Ten a year are needed of a part that closes the open side of a tendon's lane in a robot thumb. In the lane a 0.8 mm tendon lies round a hub, its middle at 12 mm radius, and runs on to a small pulley with a 4.5 mm bush. Measured from the hub's axis, the pulley's 3 mm pin stands at x 11, y 14 mm and ends 1.2 mm beyond the hub's flat face, which has M2 threads at (-2.1, 4.8) and (2.1, -4.8). The pin is held by the thumb's link, but the pulley sits on its free end and pulls with up to 850 N when the tendon pulls its peak of 450 N, so the pin can bend against this part. A slack tendon or the pulley's side play adds a few newtons. The room is dry.

Everything this part touches lies in one plane, so a flat plate does the job, laser cut from 1.2 mm stainless 304. At that thickness its outside is level with the end of the pin. Blackening is only for looks. The tendon leaves the hub under the plate's edge and can rub there. The laser leaves that edge sharp, and it would fray the braid, so on the tendon's side the whole outline is deburred and rounded to 0.2 mm.

The outline is a disc round the hub and a small one round the pin, joined by tangents. The large radius is 13 mm. The tendon's outer edge lies at 12.4 mm, so the plate overlaps it by 0.6 mm, of which 0.4 mm is flat and the rest is the rounding, and a slack tendon cannot slip off the hub. The small radius is 3.5 mm, enough to cover the pulley's bush and keep the pulley on its pin.

The pin's hole is 3.05 mm, a sliding fit, because the link already holds the pin. A laser's hole can be off by 0.1 mm, so this one is cut small and reamed. The pulley sits about midway between link and plate, so a bent pin leans on the plate with at most about half of the 850 N: 425 / (3 × 1.2) = 118 N/mm² in the hole, and 304 yields at about 210. The two screw holes are 2.4 mm, so the pin sets the plate's place, and the screws clamp it and keep it from turning.

The part in CadQuery (millimetres):

```python
"""Thumb side plate."""

import math
import cadquery as cq

PIN = 3
RUNNING = 0.05
CLEAR = {1.6: 1.8, 2: 2.4, 2.2: 2.4, 3: 3.4, 4: 4.5, 6: 6.6}
SIDE_PLATE_T = 1.2
SIDE_PLATE_ROUND = 0.2  # of the edge where the tendon can rub
SIDE_SCREWS = [(-2.1, 4.8), (2.1, -4.8)]
THUMB = dict(wheel=12, extensor=(11, 14))


def polar(r, degrees, centre=(0, 0)):
    return centre[0] + r * math.cos(math.radians(degrees)), centre[1] + r * math.sin(math.radians(degrees))


def bearing_of(a, b):
    return math.degrees(math.atan2(b[1] - a[1], b[0] - a[0]))


def outline(a, b):
    """The closed wire of a belt round two circles, each given as x, y and radius."""
    bearing = bearing_of(a, b)
    spread = math.degrees(math.acos((a[2] - b[2]) / math.dist(a[:2], b[:2])))
    return (
        cq.Workplane("XY")
        .moveTo(*polar(a[2], bearing + spread, a))
        .threePointArc(polar(a[2], bearing + 180, a), polar(a[2], bearing - spread, a))
        .lineTo(*polar(b[2], bearing - spread, b))
        .threePointArc(polar(b[2], bearing, b), polar(b[2], bearing + spread, b))
        .close()
    )


plate = (
    outline((0, 0, THUMB["wheel"] + 1), (*THUMB["extensor"], 3.5))
    .extrude(SIDE_PLATE_T)
    .faces(">Z").edges().fillet(SIDE_PLATE_ROUND)  # the top faces the tendon
    .faces(">Z").workplane(origin=(0, 0, 0))
    .pushPoints(SIDE_SCREWS).hole(CLEAR[2])
    .pushPoints([THUMB["extensor"]]).hole(PIN + RUNNING)
)

result = plate
```
